The arm of a column-mounted lifting aid swings about a vertical axis and must stop at both ends of its travel. This fixed piece on top of the column provides the stops. Radii are from the axis, heights from the column's top plate.

- Top plate: 225 mm diameter, steel.
- A 90 mm hub rises through the centre and ends 25 mm up.
- The arm carries a 30 mm stop pin at radius 77 mm. Its lower end is 5 mm up; the arm's underside is 30 mm up.
- Travel: 135 degrees each way to a solid stop.
- A rubber block cushions each end: 20 mm wide, 60 mm long, with a 30 x 8 mm tail at its back. The pin compresses it by 20 mm, and it bulges 2 mm per side.
- The arm arrives with up to 50 J; a block pushes back with some 6 kN.
- 150 a year.

Everything this piece does lies in one flat outline, so I cut it from 20 mm S235 plate by laser and weld it to the top plate. At that thickness the pin reaches 15 mm into it, and 10 mm stays free under the arm.

The track is 32 mm wide, 1 mm clear on each side of the pin. At 135 degrees it narrows to a 24 mm pocket for the rubber block, which leaves the 2 mm per side that it needs to bulge. The narrowing is also the solid stop: the pin can't enter the pocket and lands on rounded shoulders at both sides. A wider recess at the pocket's back keys the block's tail.

An 11 mm web between the two pockets joins the inner and outer rings, so the disc stays in one piece until it is welded. Afterwards it still backs the rubber blocks. As a beam of 31 mm between the rings, under 6 kN spread along it, it bends with 23 N m; even at its narrowest, 8.8 mm at the inner end, that would be 90 MPa, and S235 yields at 235. The outside is 200 mm, which leaves a 12.5 mm ledge on the top plate for the weld. The 90.4 mm hole slips over the hub, which stands 5 mm above the disc. A second weld goes round that corner, as the outer one doesn't hold the inner ring.

The part in build123d (millimetres):

```python
"""Pivot disc."""

import math
from build123d import *

PIVOT_DISC_D = 200
PIVOT_DISC_T = 20
HUB_D = 90
HUB_PLAY = 0.4
SHOULDER_SWING = 135
STOP_R = 77
STOP_D = 30
STOP_PLAY = 1
SLEW_BUFFER_W = 20
SLEW_BUFFER_L = 60
SLEW_STROKE = 20
SLEW_BULGE = 2
SLEW_TAIL_W, SLEW_TAIL_L, SLEW_TAIL_PLAY = 30, 8, 0.3
UP = (Align.CENTER, Align.CENTER, Align.MIN)
CUT = Mode.SUBTRACT


def sin(degrees):
    return math.sin(math.radians(degrees))


def cos(degrees):
    return math.cos(math.radians(degrees))


def polar(r, degrees):
    return r * cos(degrees), r * sin(degrees)


def arc_band(r, width, start, end):
    """A part of a ring about the origin, from one angle to another."""
    with BuildSketch() as sketch:
        with BuildLine():
            inner, outer = CenterArc((0, 0), r - width / 2, start, end - start), CenterArc((0, 0), r + width / 2, start, end - start)
            Line(inner @ 0, outer @ 0)
            Line(inner @ 1, outer @ 1)
        make_face()
    return sketch.sketch


SLEW_FACE = SHOULDER_SWING + math.degrees((STOP_D / 2 - SLEW_STROKE) / STOP_R)
SLEW_BACK = SLEW_FACE + math.degrees(SLEW_BUFFER_L / STOP_R)
SLEW_TAIL = SLEW_BACK - math.degrees(SLEW_TAIL_L / STOP_R)

with BuildPart() as p:
    Cylinder(PIVOT_DISC_D / 2, PIVOT_DISC_T, align=UP)
    Hole((HUB_D + HUB_PLAY) / 2)
    with BuildSketch():  # the stop pin's track, with a buffer's pocket at each end
        add(arc_band(STOP_R, STOP_D + 2 * STOP_PLAY, -SHOULDER_SWING, SHOULDER_SWING))
        add(arc_band(STOP_R, SLEW_BUFFER_W + 2 * SLEW_BULGE, -SLEW_BACK, SLEW_BACK))
        tail = SLEW_TAIL - math.degrees(SLEW_TAIL_PLAY / STOP_R)
        for side in (1, -1):
            add(arc_band(STOP_R, SLEW_TAIL_W + 2 * SLEW_TAIL_PLAY, *sorted((side * tail, side * SLEW_BACK))))
            with Locations(polar(STOP_R, side * SHOULDER_SWING)):
                Circle(STOP_D / 2)
    extrude(amount=PIVOT_DISC_T, mode=CUT)

result = p.part
```
